- Keeps grease in, and water out of, a small gear case split square to its axle. 2,000 a year.
- Datum: the axle; x toward the motor shaft, which lies at (42, 0).
- Both joint faces are machined. The sealing land runs from radius 40.5 to 44 round the axle, and from 15 to 18.5 round the motor shaft.
- M6 bolts pass at (-13.1, ±52.4) and (-39.5, ±36.8), through bosses of 13.5 mm.
- M4 screws pass at (18.2, ±45.0), (-48.5, 0) and (65, 0), through ears 8.5 mm wide.
- Dowels of 4 mm at (34.6, ±31.1), in like ears, align the halves.
- The axle's bearings have 0.2 mm of end float across this joint; settling must use up little of it.

Machined faces need only a thin seal, and the 0.2 mm of float forbids a soft one. I choose oil-proof fibre card, 0.5 mm thick. If it settles by a tenth, the joint closes by 0.05 mm, a quarter of the float.

The outline follows the land: a band 3.5 mm wide round both circles, blended where they meet, with a pad at every bolt, screw and dowel. No card reaches into the gears.

The bolt holes are 6.6 mm. Screws and dowels share a 4.5 mm hole. The dowels align the castings, so the card needn't fit them closely, and 2 mm of card remains round each hole.

A steel-rule die cuts outline and holes in one stroke. At 2,000 a year that cheap tool pays. The shape is symmetrical about the x axis, so it can be laid in either way up.

The part in FreeCAD (millimetres):

```python
"""Gasket."""

import math
import FreeCAD as App
import Part
from FreeCAD import Vector

CLEAR = {3: 3.4, 4: 4.5, 6: 6.6}
MODULE = 0.8
PINION_TEETH = 13
GEAR_TEETH = 92
OFFSET = MODULE * (PINION_TEETH + GEAR_TEETH) / 2
CASE_D = 89
NOSE_D = 38
CASE_WALL = 4
CASE_BLEND = 6
GASKET_T = 0.5
MOUNT_CIRCLE = 108
MOUNT_ANGLES = (104, 137, -137, -104)
MOUNT_D = 14.5
EAR_D = 9


def polar(r, angle, about=Vector(0, 0, 0)):
    return about + Vector(r * math.cos(math.radians(angle)), r * math.sin(math.radians(angle)), 0)


ROTOR = Vector(OFFSET, 0, 0)
MOUNTS = [polar(MOUNT_CIRCLE / 2, a) for a in MOUNT_ANGLES]
CASE_SCREWS = [polar(CASE_D / 2 + 4, a) for a in (68, 180, -68)] + [polar(NOSE_D / 2 + 4, 0, ROTOR)]
DOWELS = [polar(CASE_D / 2 + 2, a) for a in (42, -42)]


def holes(d, places, length=8):
    """Round holes through a wall, centred on the places."""
    return [Part.makeCylinder(d / 2, length, p - Vector(0, 0, length / 2)) for p in places]


def case_outline(inset=0):
    """The gear case seen along the axle: the gear's drum, blended into the pinion's nose."""
    drum_r = CASE_D / 2 - inset
    nose_r = NOSE_D / 2 - inset
    blend_r = CASE_BLEND + inset

    # centre of the upper blend, which touches the drum and the nose from outside
    to_drum = drum_r + blend_r
    to_nose = nose_r + blend_r
    x = (to_drum**2 - to_nose**2 + OFFSET**2) / (2 * OFFSET)
    centre = Vector(x, math.sqrt(to_drum**2 - x**2), 0)

    on_drum = centre * (drum_r / to_drum)
    on_nose = ROTOR + (centre - ROTOR) * (nose_r / to_nose)
    inward = (on_drum - centre) + (on_nose - centre)
    middle = centre + inward.normalize() * blend_r

    def below(p):
        return Vector(p.x, -p.y, 0)

    arcs = [
        Part.Arc(on_drum, Vector(-drum_r, 0, 0), below(on_drum)),
        Part.Arc(below(on_drum), below(middle), below(on_nose)),
        Part.Arc(below(on_nose), ROTOR + Vector(nose_r, 0, 0), on_nose),
        Part.Arc(on_nose, middle, on_drum),
    ]
    return Part.Face(Part.Wire([arc.toShape() for arc in arcs]))


def case_ears(width):
    """The ears that tie bolts, screws and dowels to the gear case's wall."""
    ears = []
    for p in MOUNTS + CASE_SCREWS + DOWELS:
        out = Vector(p).normalize()
        q = p - out * (CASE_WALL * 3)
        side = Vector(-out.y, out.x, 0) * (width / 2)
        end = out * (width / 2)
        ears.append(Part.Face(Part.Wire([
            Part.LineSegment(q - side, p - side).toShape(),
            Part.Arc(p - side, p + end, p + side).toShape(),
            Part.LineSegment(p + side, q + side).toShape(),
            Part.Arc(q + side, q - end, q - side).toShape(),
        ])))
    return ears


up = Vector(0, 0, GASKET_T)
gasket = case_outline(0.5).extrude(up)
# each boss is turned so that its seam lies inside the case
bosses = [
    Part.makeCylinder(MOUNT_D / 2 - 0.5, GASKET_T, p).rotated(p, Vector(0, 0, 1), a + 180)
    for p, a in zip(MOUNTS, MOUNT_ANGLES)
]
ears = [ear.extrude(up) for ear in case_ears(EAR_D - 0.5)]
gasket = gasket.multiFuse(bosses + ears).removeSplitter()
gasket = gasket.cut(case_outline(CASE_WALL).extrude(up))
gasket = gasket.cut(holes(CLEAR[6], MOUNTS) + holes(CLEAR[4], CASE_SCREWS + DOWELS))

result = gasket.removeSplitter()
Part.show(result)
```
